The roll axis of a robot's forearm has a hollow drive, and this shaft carries all its spinning parts. Positions count rearwards from the shaft's front end, in mm.

- Reducer input hub: Ø34 outside, enters from the front to 6.5, fixed against turning.
- Motor rotor: bore 40, from 11 to 24.
- Ball bearing 25 × 37 × 7, from 28 to 35.
- Brake hub: from 35 to 53, bore 25.04, with a flat 11.82 from the axis that starts at 40.
- Resolver rotor: bore 25.04, from 60 to 72.
- A cable tube of Ø20 stands inside and must not be touched.
- The stator's bore is Ø51.
- Torque up to 0.8 N m, at up to 5,100 rpm.
- The parts are fitted from the rear, except the reducer hub. 1,000 a year.

Everything here is round and on one axis, so the shaft is turned from C45 bar. The diameters step down towards the rear, and each part slides on over the smaller seats.

The bore is Ø21, which leaves 0.5 mm round the cable tube. That makes the Ø25 tail only 2 mm thick, and 1.3 mm at its flat. In torsion it sees 800 / (2 × 415 × 1.3) = 0.7 MPa there, so running true matters more than strength.

In front, a socket of Ø34.03 takes the reducer hub, with a gap for retaining compound. Two M3 set screws at right angles back it up, in a collar of Ø43 that also stops the motor rotor. The rotor seat is Ø39.96, again for compound. The bearing seat is 0.01 mm over size for a light press, against a shoulder of Ø28.4.

A flat milled along the tail, 11.8 mm from the axis, drives the brake hub positively.

The model, in build123d:

```python
"""A4 rotor shaft, along z. Its front end lies at z = -26, and rearwards is -z."""

import math
from typing import NamedTuple
from build123d import *

A4_REAR = -65
PRESS = 0.01
BOND = 0.03
PITCH = {3: 0.5, 4: 0.7, 5: 0.8, 6: 1, 8: 1.25, 10: 1.5}
X, Y, Z, ORIGIN = Vector(1, 0, 0), Vector(0, 1, 0), Vector(0, 0, 1), Vector(0, 0, 0)
CUT = Mode.SUBTRACT


def facing(at, way):
    """The plane through at that looks along way."""
    across = Y if abs(way.X) > 0.9 else X
    return Plane(at, x_dir=across - way * across.dot(way), z_dir=way)


def outline(points, radius=0):
    """A polygon with round corners."""
    if sum(a[0] * b[1] - a[1] * b[0] for a, b in zip(points, [*points[1:], points[0]])) < 0:
        points = points[::-1]
    with BuildSketch() as sketch:
        Polygon(*points, align=None)
        if radius:
            fillet(sketch.vertices(), radius)
    return sketch.sketch


def oblong(u0, u1, v0, v1, radius=0):
    return outline([(u0, v0), (u1, v0), (u1, v1), (u0, v1)], radius)


def pad(sketch, plane, height, draft=0, mode=Mode.ADD):
    """Extrudes a sketch from a plane, against its normal if height is negative."""
    face = plane * sketch.face()
    way = plane.z_dir * math.copysign(1, height)
    return extrude(face if face.normal_at().dot(way) > 0 else -face, abs(height), dir=way, taper=draft, mode=mode)


def level(z):
    return Plane.XY.offset(z)


def turned(profile, at=ORIGIN, way=Z, mode=Mode.ADD):
    """Revolves (radius, height) corners about an axis; a third number rounds that corner."""
    with BuildSketch() as section:
        add(outline([p[:2] for p in profile]))
        for r, h, radius in (p for p in profile if len(p) == 3):
            fillet(section.vertices().sort_by_distance((r, h, 0))[0], radius)
    return revolve(facing(at, way).location * (Plane.XZ * section.sketch), Axis(at, way), mode=mode)


class Holes(NamedTuple):
    """Like holes that start at points on a face looking along way. kind: drill (through), blind, flat (bottom), fit (H7) or tap."""

    points: list
    way: Vector
    d: float
    depth: float
    kind: str = "drill"
    fine: float = 0
    drilled: float = 0
    lead: float = 0

    @property
    def pitch(self):
        return self.fine or PITCH[self.d]

    @property
    def core_depth(self):
        return self.drilled or self.depth + 2 * self.pitch

    def section(self):
        r = self.d / 2
        corners = [(0, 0), *([(r + self.lead, 0), (r, -self.lead)] if self.lead else [(r, 0)]), (r, -self.depth)]
        if self.kind == "blind":
            return [*corners, (0, -self.depth - 0.6 * r)]
        if self.kind != "tap" and not self.drilled:
            return [*corners, (0, -self.depth)]
        core = r - (self.pitch / 2 if self.kind == "tap" else 0.1)
        return [*corners, (core, -self.depth), (core, -self.core_depth), (0, -self.core_depth - core * math.tan(math.radians(20)))]

    def threads(self):
        return [{"male": False, "d": self.d, "pitch": self.pitch, "from": list(p), "to": list(Vector(p) - self.way * self.depth)} for p in self.points]


def drill(*patterns):
    for holes in patterns:
        tool = Solid.revolve(Face(Wire.make_polygon([(r, 0, h) for r, h in holes.section()])), 360, Axis.Z)
        add([tool.moved(facing(p, holes.way).location) for p in holes.points], mode=CUT)


def sockets(spots, d, depth, fine=0, drilled=0):
    return [Holes([p], way, d, depth, "tap", fine, drilled) for p, way in spots]


A4_SHOULDER = A4_REAR + 1.5
A4_SPRING_H = 2.5
A4_BEARING = A4_SHOULDER + A4_SPRING_H
A4_SHAFT = [(17.4, -26), (21.5, -26), (21.5, -37), (19.98, -37), (19.98, -51), (14.2, -52.5), (14.2, A4_BEARING + 7), (12.5 + PRESS / 2, A4_BEARING + 7), (12.5 + PRESS / 2, A4_BEARING),
            (12.5, A4_BEARING - 1), (12.5, A4_REAR - 34.5), (12, A4_REAR - 35), (10.5, A4_REAR - 35), (10.5, -32.5), (17 + BOND / 2, -32.5), (17 + BOND / 2, -26.4)]
BRAKE_FLAT = (11.8, A4_REAR - 36, A4_REAR)  # height above the axis, from, to
A4_SET_SCREWS = [(Vector(21.5, 0, -29.5), X), (Vector(0, 21.5, -29.5), Y)]

with BuildPart() as shaft:
    turned(A4_SHAFT)
    drill(*sockets(A4_SET_SCREWS, 3, 6))
    pad(oblong(BRAKE_FLAT[0], 14, -8, 8), level(BRAKE_FLAT[1]), BRAKE_FLAT[2] - BRAKE_FLAT[1], mode=CUT)

result = shaft.part
```
